Design the link between a robot arm's first joint, upright, and its second, level. The datum is the upright axis z, with z = 0 at the lower joint's split.
- Lower joint: a metal collar 82 across up to z = 10, then a spigot of 77.6 up to z = 19, to be bonded in. Cap and screws fill 74 in diameter up to z = 23.4.
- Upper joint: its axis lies along x at z = 118.5, its split at x = −2. The same collar and spigot point toward +x, and the motor reaches 41.4 from the split.
- A cover ring, 86 across, surrounds that split from x = −12.5 to 8.5.
- The next link swings on the −x side, so above z = 55 nothing may stand beyond x = −2.
- A 2.8 mm cable passes from joint to joint.
- The arm, 920 long, loads it with 28 N m. Deflection matters more than strength.
- Ten a year.

The link is a round skirt that shifts sideways into a column and ends in a drum across it, all hollow. Sintered PA12 makes that in one piece without a mould, and it is then painted.

- The skirt is 82 across, flush with the collar, and opened to 75.2 inside for the cap and its screws.
- Above it the column moves to +x and narrows to about 32 x 70, clear of the cover ring and the swinging link.
- Nylon is soft, so the column's wall is 9 mm, against 2.8 in the drum. That more than doubles its stiffness. Over the 40 mm of slim column, 28 N m then costs about 1 mm at the hand.
- The drum reaches 50 from the split, with 47 inside for the motor.
- Both sockets have 0.1 mm of glue gap round the spigot and a lead-in. The hollow column passes the cable.

CAD program (CadQuery, mm):

```python
"""Shoulder."""

import math
import cadquery as cq


def section(z, x0, x1, y0, y1, n):
    """The outline across Z at z: x0 to x1 wide, y0 to y1 deep. n: 2 an ellipse, 3 full, 6 nearly square."""
    x, half, edges = (x0 + x1) / 2, (x1 - x0) / 2, []
    for high in (y1, y0):
        turns = [k * math.pi / 400 for k in range(401)]
        rise = [abs(math.sin(t)) ** (2 / n) if 0 < k < 400 else 0 for k, t in enumerate(turns)]
        fine = [cq.Vector(x + half * math.copysign(abs(math.cos(t)) ** (2 / n), math.cos(t)), high * r, z) for t, r in zip(turns, rise)]
        run = [0]
        for a, b in zip(fine, fine[1:]):
            run.append(run[-1] + (b - a).Length)
        points, i = [fine[0]], 0
        for k in range(1, 12):
            s = run[-1] * k / 12
            while run[i + 1] <= s:
                i += 1
            points.append(fine[i] + (fine[i + 1] - fine[i]) * ((s - run[i]) / (run[i + 1] - run[i])))
        points.append(fine[-1])
        ways = [cq.Vector(0, way * high, 0).normalized() * (run[-1] / 12) for way in (1, -1)]
        edges.append(cq.Edge.makeSpline(points, tangents=ways, parameters=list(range(13)), scale=False))
    return cq.Wire.assembleEdges(edges)


def even(rows):
    """Rows at even steps, on curves that pass through the given ones and never overshoot them: a loft through uneven sections bulges."""
    steps = [math.hypot(b[0] - a[0], max(abs(v - u) for u, v in zip(a[1:5], b[1:5]))) for a, b in zip(rows, rows[1:])]
    rates = [[(v - u) / h for u, v in zip(a, b)] for a, b, h in zip(rows, rows[1:], steps)]
    slopes = [rates[0], *([2 * p * q / (p + q) if p * q > 0 else 0 for p, q in zip(a, b)] for a, b in zip(rates, rates[1:])), rates[-1]]
    out, count = [], min(max(round(sum(steps) / 15), 20), 40)
    for i in range(count):
        s, k = i * sum(steps) / (count - 1), 0
        while k < len(steps) - 1 and s > steps[k]:
            s, k = s - steps[k], k + 1
        t, h = s / steps[k], steps[k]
        out.append([(1 + 2 * t) * (1 - t) ** 2 * a + t * (1 - t) ** 2 * h * p + t * t * (3 - 2 * t) * b + t * t * (t - 1) * h * q
                    for a, b, p, q in zip(rows[k], rows[k + 1], slopes[k], slopes[k + 1])])
    return out


def body(rows, wall=0.0, past=1.0):
    """A smooth solid along Z through rows (z, x0, x1, y0, y1, n), cut square at both ends.
    With wall: the room inside, which runs past the open ends."""
    if wall:
        def slope(k, i):
            before, after = rows[max(k - 1, 0)], rows[min(k + 1, len(rows) - 1)]
            return (after[i] - before[i]) / (after[0] - before[0])

        inner = [(r[0], *(r[i] + wall * math.hypot(1, slope(k, i)) * (1 if i % 2 else -1) for i in range(1, 5)), r[5]) for k, r in enumerate(rows)]
        first, last = inner[0], inner[-1]
        rows = [(first[0] - past, *first[1:]), *inner[1:-1], (last[0] + past, *last[1:])]
    return cq.Workplane(obj=cq.Solid.makeLoft([section(*r) for r in even(rows)]))


# the large actuator
LINK_D, SPIGOT_D, COLLAR, RING_LENGTH = 82, 77.6, 10, 19

SHOULDER_RISE, SHOULDER_OFFSET = 118.5, 2
LINK_WALL = 2.8
SHOULDER_WALL = 9
SHOULDER_SKIRT = 24  # round up to here, over the connecting ring
SHOULDER_ROWS = [(-20, -41, 41, -41, 41, 2), (SHOULDER_SKIRT, -41, 41, -41, 41, 2), (33, -36, 41, -40, 40, 2), (41, -20, 41, -38, 38, 2.1), (50, -2, 41, -36, 36, 2.3),
                 (62, 7, 42, -35, 35, 2.5), (76, 10, 42, -35, 35, 2.7), (95, 11, 42, -36, 36, 2.8), (SHOULDER_RISE, 11, 42, -38, 38, 3)]
MOTOR_BARREL = 50
BARREL_EDGE = 19

# profile planes: x is the radius, y runs along the actuator's axis
base = cq.Plane(origin=(0, 0, 0), xDir=(1, 0, 0), normal=(0, -1, 0))
top = cq.Plane(origin=(-SHOULDER_OFFSET, 0, SHOULDER_RISE), xDir=(0, 0, 1), normal=(0, 1, 0))


def barrel(plane, depth, wall=0):
    """The round end of a link, over a large actuator."""
    radius, start, edge = LINK_D / 2 - wall, COLLAR - bool(wall), BARREL_EDGE - wall
    return (
        cq.Workplane(plane)
        .moveTo(0, start)
        .lineTo(radius, start)
        .lineTo(radius, depth - wall - edge)
        .tangentArcPoint((-edge, edge))
        .lineTo(0, depth - wall)
        .close()
        .revolve(360, (0, 0, 0), (0, 1, 0))
    )


def socket(plane):
    """The room for a connecting ring's spigot and its glue, with a lead-in."""
    r = SPIGOT_D / 2 + 0.1
    return (
        cq.Workplane(plane)
        .polyline([(0, 0), (r + 0.4, 0), (r + 0.4, COLLAR), (r, COLLAR + 0.4), (r, RING_LENGTH + 0.5), (r - 2, RING_LENGTH + 2.5), (0, RING_LENGTH + 2.5)])
        .close()
        .revolve(360, (0, 0, 0), (0, 1, 0))
    )


below = cq.Workplane("XY", origin=(0, 0, COLLAR)).rect(200, 200).extrude(-50)
skirt_room = cq.Workplane("XY").circle(LINK_D / 2 - LINK_WALL - 0.6).extrude(SHOULDER_SKIRT)  # room for the cap screws

link = (
    body(SHOULDER_ROWS)
    .cut(below)
    .union(barrel(top, MOTOR_BARREL))
    .cut(body(SHOULDER_ROWS, SHOULDER_WALL, past=0.5))
    .cut(skirt_room)
    .cut(barrel(top, MOTOR_BARREL, LINK_WALL))
    .cut(socket(base))
    .cut(socket(top))
)

result = link
```
